A drone's parachute door hangs on a hinge at its rear edge. At the front a servo arm holds it shut. Design the piece on the door that the arm holds.

Datum: x aft, y right, z up from the belly.
- Arm: pivots about an upright axis at (412, 0), 31 mm long to its round tip, 6 mm wide, upper face at z 3.7. It swings in from the right until it points aft.
- Door: a plywood frame with its upper face at z 4. It is cut away ahead of x 446 between y −17 and 24. Behind that it is solid from y −11 to 24; to the left, a spring lies in a slot that runs back to x 490. Once shut, the door can rise only 0.1 mm more before it meets a ledge.
- Packed canopy above: stay under z 8, between x 432 and 490 and y −30 and 25.

The door may hang 1 mm low as it is closed, and the arm must draw it up. Spring and canopy pull down with about 15 N. Nothing may snag as it opens. Yearly need: 120.

The arm passes under the door's own level, so the piece is a lip that reaches forward over the cut-out and rests on the arm.

The lip runs from x 434 to 445 with its underside at z 3.72, just over the arm, which reaches 9 mm under it. It is 12 mm wide and 3.8 mm thick. With 15 N at its very tip, 165 N mm ÷ 24 mm³ gives 7 N/mm² at the root, with the bevel below taken off.

On the right, where the arm arrives, the underside is bevelled by 1.2 mm over 4 mm. That picks up a door hanging 1 mm low and draws it shut.

Behind the lip a foot runs back to x 462 and is glued to the frame over 16 mm. Its top slopes down toward the rear, so that the canopy slides over it. If the slope ended in a square step 1.5 mm high, cloth or a line could catch there. So it runs down to 0.8 mm, two lines of the print, and before the door is fitted I fair this end into the frame with thickened glue over about 4 mm. The upper edges are rounded by 0.5 mm. The highest point is z 7.5.

I print it solid in ASA, on its side, so that the layers follow the hook's outline and the pull doesn't part them.

A print can miss the 0.02 mm over the arm by 0.2 mm. As the door can rise only 0.1 mm, a low lip would clamp the arm and could keep the parachute in. So on each drone I have the lip's underside filed until the servo swings the arm in and out without straining, with the door shut. A lip printed high needs no filing: the door then hangs about 0.2 mm low.

The part in FreeCAD (millimetres):

```python
"""Door catch. The arm comes in under its lip by a ramp, which draws the door shut.

Drawn on its side: x runs aft, y up from the belly, and z to the left from the catch's right flank, which sits at the brief's y = 6.
"""

import FreeCAD as App
import Part
from FreeCAD import Vector

SKIN = 1
BOND = 0.1  # glue line
WING_FACE = SKIN + BOND  # the drone's floor lies this far above the belly's outer face
RIB_T = 3
FLOOR_TOP = WING_FACE + RIB_T
RAIL = 8
EAR_T = 2
ARM_PLANE, ARM_T = 11.2, 1.6
DOOR_TOP = SKIN + RIB_T
CATCH_X, CATCH_W, CATCH_RAMP = (434, 446, 462), 12, (4, 1.2)
CATCH_END, CATCH_EDGE_R = 0.8, 0.5  # height of the foot's rear end, which glue fairs into the frame; radius of the upper edges
LATCH_EARS_Z = FLOOR_TOP + RAIL + EAR_T
LATCH_ARM_TOP = LATCH_EARS_Z - ARM_PLANE + ARM_T / 2


def prism(points, direction):
    return Part.Face(Part.makePolygon(points + points[:1])).extrude(direction)


(lip, post, tail), (run, rise) = CATCH_X, CATCH_RAMP
under, top = LATCH_ARM_TOP + 0.02, DOOR_TOP + 3.5  # the underside is filed to suit the arm on each drone
profile = [(lip, under), (post - 1, under), (post - 1, DOOR_TOP), (tail, DOOR_TOP), (tail, DOOR_TOP + CATCH_END), (post + 4, top), (lip, top)]
catch = prism([Vector(x, y, 0) for x, y in profile], Vector(0, 0, CATCH_W))
upper_edges = sorted(catch.Edges, key=lambda e: e.CenterOfMass.y)[-6:]
catch = catch.makeFillet(CATCH_EDGE_R, upper_edges)  # round the top and down both sides of the slope
ramp = prism([Vector(lip, under, 0), Vector(lip, under + rise, 0), Vector(lip, under, run)], Vector(post - 1 - lip, 0, 0))
catch = catch.cut(ramp)

result = catch
Part.show(result)
```
